Datum for this gear is the underside of a spindle flange, 160 mm in diameter; the gear hangs below it. The spindle's seat there is 102 mm. The flange has holes for four M10 screws at 60, 120, 240 and 300° on a 132 mm circle, and for two 10 mm dowels at 0 and 180°.

The pinion has 18 teeth, module 2.5, 20° flanks. Its axis is 172.5 mm away, and its teeth reach from 4 mm above the datum to 26 mm below.

A fixed bearing flange, 180 mm across, lies 29 mm below the datum. A sheet guard surrounds everything at 160 mm radius, and bulges out round the pinion. Inside it two 20 mm posts stand beside the pinion, past the whole width of the gear; their near sides are 155.9 mm from the gear's axis.

It turns a welding table at up to 1.8 rpm with 755 N m at most, in both directions, greased. Whenever the table isn't driven, the motor's brake holds it through the same teeth, with up to 1200 N m. We build 300 tables a year.

The pinion and centre distance leave 120 teeth of module 2.5, with a tip radius of 152.5 mm. That clears the guard by 7.6 mm and the two posts by 3.4 mm.

The fixed flange limits the width. I take 24 mm, which keeps 5 mm of air beneath and stays inside the pinion's teeth. The tooth force is 755 / 0.15 = 5 kN, about 190 MPa at the tooth root. Under the brake it is up to 1200 / 0.15 = 8 kN, about 300 MPa. 42CrMo4 bears this without hardening after hobbing, so the large ring isn't distorted by heat.

The blank is cut from plate and turned before the teeth are hobbed. Eight 50 mm windows at 110 mm radius take out about 3 kg. They leave 12 mm of rim under the teeth and 34 mm between neighbours.

The four screw holes are threaded M10, so no nuts are needed underneath. The dowel holes are reamed through gear and spindle together, and the two stay a pair.

The part in FreeCAD (millimetres):

```python
"""Main gear, from its lower face at z = 0; the spindle flange's underside, the datum, lies on its upper face at z = 24."""

import FreeCAD as App
import Part
from FreeCAD import Vector
from math import acos, cos, degrees, pi, radians, sin, tan

DOWEL_D = 10
DOWEL_PRESS = 0.03
MODULE, BACKLASH = 2.5, 0.1
GEAR_TEETH = 120
GEAR_WIDTH = 24
GEAR_BORE = 102
GEAR_WINDOW_D = 50
GEAR_WINDOW_R = 110
SPINDLE_PCD = 132
GEAR_SCREW_WAYS, GEAR_DOWEL_WAYS = (60, 120, 240, 300), (0, 180)


def polar(r, angle):
    return Vector(r * cos(radians(angle)), r * sin(radians(angle)), 0)


def ring_of(pcd, ways):
    return [polar(pcd / 2, way) for way in ways]


def gear_face(teeth):
    """Involute teeth of 20 degrees, with a tooth centred on +x."""
    pitch_r = MODULE * teeth / 2
    pressure = radians(20)
    base_r, root_r, tip_r = pitch_r * cos(pressure), pitch_r - 1.25 * MODULE, pitch_r + MODULE

    def involute(a):
        return tan(a) - a

    def half(r):
        return degrees(pi / 2 / teeth - BACKLASH / (2 * pitch_r) + involute(pressure) - involute(acos(base_r / r)))

    radii = [root_r + (tip_r - root_r) * share for share in (0, 0.4, 1)]
    step = 360 / teeth
    edges = []
    for k in range(teeth):
        way = step * k
        rising = [polar(r, way - half(r)) for r in radii]
        tip = [polar(tip_r, way + side * half(tip_r)) for side in (-1, 0, 1)]
        falling = [polar(r, way + half(r)) for r in reversed(radii)]
        root = [polar(root_r, way + a) for a in (half(root_r), step / 2, step - half(root_r))]
        for points in (rising, tip, falling, root):
            edges.append(Part.Arc(*points).toShape())
    return Part.Face(Part.Wire(edges))


GEAR_SCREWS, GEAR_DOWELS = (ring_of(SPINDLE_PCD, ways) for ways in (GEAR_SCREW_WAYS, GEAR_DOWEL_WAYS))
GEAR_WINDOWS = ring_of(2 * GEAR_WINDOW_R, range(0, 360, 45))

holes = [
    Part.makeCylinder(d / 2, GEAR_WIDTH, place)
    for d, places in [(GEAR_BORE, [Vector(0, 0, 0)]), (GEAR_WINDOW_D, GEAR_WINDOWS), (10, GEAR_SCREWS), (DOWEL_D - DOWEL_PRESS, GEAR_DOWELS)]
    for place in places
]
gear = gear_face(GEAR_TEETH).extrude(Vector(0, 0, GEAR_WIDTH)).cut(holes)

gear = gear.cut(Part.makeCone(GEAR_BORE / 2, GEAR_BORE / 2 + 1, 1, Vector(0, 0, GEAR_WIDTH - 1)))
gear = gear.cut(Part.makeCone(GEAR_BORE / 2 + 1, GEAR_BORE / 2, 1))

result = gear
Part.show(result)
```
